In a robot's shoulder joint this part turns with the reducer's output ring, steadies the hollow motor shaft that spins round it at 3,000 rpm, and leads two 2.5 mm cables through. Depths are from the ring's front face. The ring is 65 mm across with a 51 mm bore and three M2 threads on a 57.5 mm circle. Two 10 × 15 × 4 ball bearings sit at 0.9 to 4.9 and 54.3 to 58.3 mm depth, and a magnetic encoder ring of 10.04 mm bore at 58.5 to 59.5. The motor shaft's bore is 11.4 mm. In front, the part must pass a 65.4 mm opening. The joint's torque goes through the ring, not through this part. 400 a year.

No working torque passes here, so the part can be light, and it should not disturb the encoder's magnets: 6061 aluminium suits both. It is turned in one piece, which lets the long journal run true to the flange that locates it.

The flange is 64.8 mm across and 2.5 mm thick. A 0.4 mm high spigot of 50.96 mm centres it in the ring's 51 mm bore, and three M2 screws hold it. The journal is 10.01 mm, a light press in both bearings, with a small shoulder for the front one. It runs 0.7 mm clear of the spinning shaft.

Power and signals get a 3.4 mm bore each. Side by side in a 10 mm shaft they leave 1.1 mm between them and 1.05 mm outside. The bores are 62 mm long, 18 diameters, so they are drilled from both ends. The cables twist against the four mouths whenever the joint turns, and a sharp edge there can cut the insulation. Each mouth therefore has a 0.3 mm radius; that still leaves 0.5 mm between the two and, at the rear end, 0.45 mm to the journal's chamfer.

CAD program (OpenSCAD, mm):

```openscad
// Large output shaft. The ring's front face lies at z = 28, and depths run from it toward -z.

$fn = 180;
eps = 0.01;

SHAFT_BEARING = [10, 15, 4];
JOURNAL = 0.01;
BORES_AT = 2.25;

// Large joint; z runs from the face of the link that holds it toward the output
seat = 9;
stack = 16;
overhang = 4;
gear = 67;
gear_length = 19;
teeth = 50.8;

wall = seat - 5;  // back of the housing's front wall
stack_front = wall - 0.8 - overhang;
stack_back = stack_front - stack;
shield = stack_back - 5.5;  // front of the end shield
brake = shield - 6.5;
top = seat + gear_length;
cap_circle = (teeth + gear - 2) / 2 - 0.4;

edge = 0.3;  // lead-in chamfer
bore = 3.4;
mouth = 0.3;  // fillet of the bores' mouths
cap_hole = 2.2;  // clearance for M2

journal = (SHAFT_BEARING[0] + JOURNAL) / 2;
ring = gear / 2 - 1.1;
face = top + 2.5;
end = brake - 2.7;

module shaft_body() {
    rotate_extrude()
        polygon([
            [0, end],
            [journal - edge, end],
            [journal, end + edge],
            [journal, top - 0.9],
            [5.7, top - 0.9],
            [5.7, top - 0.4],
            [teeth / 2 + 0.08, top - 0.4],
            [teeth / 2 + 0.08, top],
            [ring - edge, top],
            [ring, top + edge],
            [ring, face - edge],
            [ring - edge, face],
            [0, face]
        ]);
}

// Through bore that flares out into a rounded mouth at each end
module cable_bore() {
    r = bore / 2 + mouth;
    rotate_extrude()
        polygon([
            [0, end - eps],
            [r, end - eps],
            for (a = [90:-7.5:0]) [r - mouth * cos(a), end + mouth - mouth * sin(a)],
            for (a = [0:7.5:90]) [r - mouth * cos(a), face - mouth + mouth * sin(a)],
            [r, face + eps],
            [0, face + eps]
        ]);
}

module cap_screws() {
    for (k = [0:2])
        rotate([0, 0, 30 + 120 * k])
            translate([cap_circle / 2, 0, top - eps])
                cylinder(d = cap_hole, h = face - top + 2 * eps);
}

difference() {
    shaft_body();

    // one bore for power, one for signals; the cables twist against the bores' mouths
    for (s = [1, -1])
        translate([s * BORES_AT, 0, 0])
            cable_bore();

    cap_screws();
}
```
